- Closes the top of a hollow lamp column and carries lampholders below and radio units above.
- Datum: column axis; angles from the robot's left toward its rear.
- Column: M6 threads on radius 91.5 at 60°, 120°, 240° and 300°.
- Six lampholders, Ø26, hang at radius 90, from 30° in 60° steps. Each has M3 threads 8 either side, tangentially.
- Centre post, Ø54: four M4 threads on a 40 circle, at 45° and every 90°. It brings 15.5 N m from a push on the robot's top.
- Antenna: M12 stem at radius 60, 60°.
- Door receiver: 40 x 72, centred 55 toward 180°, M3 screws 31 either side.
- Plugged leads need 18 mm ways at the centre and at radius 60, 240°.
- A cap around it leaves Ø240.
- UV-C from below. 400 a year.

Everything mounts on flat faces, so this is a laser-cut disc with no bends. I choose 5052-H32 aluminium: UV-C doesn't harm it, and it needs no paint near the lamps.

The disc is 232 mm across. It covers the lampholders, which reach a radius of 103, and leaves 4 mm to the cap all round.

Thickness is 4 mm. As a check, take a strip as wide as the post, 54 mm, held at the column screws. The 18 mm way in its middle leaves 36 mm of that. Half of 15.5 N m on each side gives 7.75 N m / 96 mm³ = 81 MPa, about half of the 160 MPa that 5052-H32 bears before it yields. The same thickness gives the receiver's M3 screws eight turns of thread, tapped in a jig, so they need no nuts under the plate.

The other holes are plain clearance holes. The two 18 mm ways pass a lead with its plug already on, and a split grommet closes each afterwards.

The part in CadQuery (millimetres):

```python
"""Top plate."""

import math
import cadquery as cq

CLEAR = {3: 3.4, 4: 4.5, 5: 5.5, 6: 6.6, 8: 8.5, 12: 12.5}  # screw: clearance hole
LEAD_GROMMET_D = 18
LAMPS = 6
SCREW_PORT_R = 91.5
LAMP_R = 90
HOLDER_SCREW_Y = 8
LAMP_ANGLES = [30 + 360 / LAMPS * k for k in range(LAMPS)]
RIB_ANGLES = [360 / LAMPS * k for k in range(LAMPS)]
TOP_ANGLES = [a for a in RIB_ANGLES if a % 180]
TOP_D = 232
TOP_T = 4
ANTENNA_R = 60
ANTENNA_ANGLE = 60
RECEIVER_AT = (-55, 0)
RECEIVER_HOLES = [(0, -31), (0, 31)]
CARRIER_PCD = 40
SIDES = (1, -1)  # the robot's left is +x


def polar(r, angle):
    return r * math.cos(math.radians(angle)), r * math.sin(math.radians(angle))


def about(centre, offsets):
    return [(centre[0] + a, centre[1] + b) for a, b in offsets]


TOP_SCREWS = [polar(SCREW_PORT_R, a) for a in TOP_ANGLES]
HOLDER_SCREWS = [p for a in LAMP_ANGLES for p in about(polar(LAMP_R, a), [polar(s * HOLDER_SCREW_Y, a + 90) for s in SIDES])]
CARRIER_SCREWS = [polar(CARRIER_PCD / 2, a) for a in (45, 135, 225, 315)]
ANTENNA_AT, RECEIVER_WAY = polar(ANTENNA_R, ANTENNA_ANGLE), polar(ANTENNA_R, ANTENNA_ANGLE + 180)  # over the hollows of two ribs


result = (
    cq.Workplane("XY")
    .circle(TOP_D / 2)
    .extrude(TOP_T)
    .faces(">Z")
    .workplane(origin=(0, 0, 0))
    .pushPoints(TOP_SCREWS)
    .hole(CLEAR[6])
    .pushPoints(HOLDER_SCREWS)
    .hole(CLEAR[3])
    .pushPoints([(0, 0), RECEIVER_WAY])
    .hole(LEAD_GROMMET_D)
    .pushPoints(CARRIER_SCREWS)
    .hole(CLEAR[4])
    .pushPoints([ANTENNA_AT])
    .hole(CLEAR[12])
    .pushPoints(about(RECEIVER_AT, RECEIVER_HOLES))
    .hole(3)
)
```
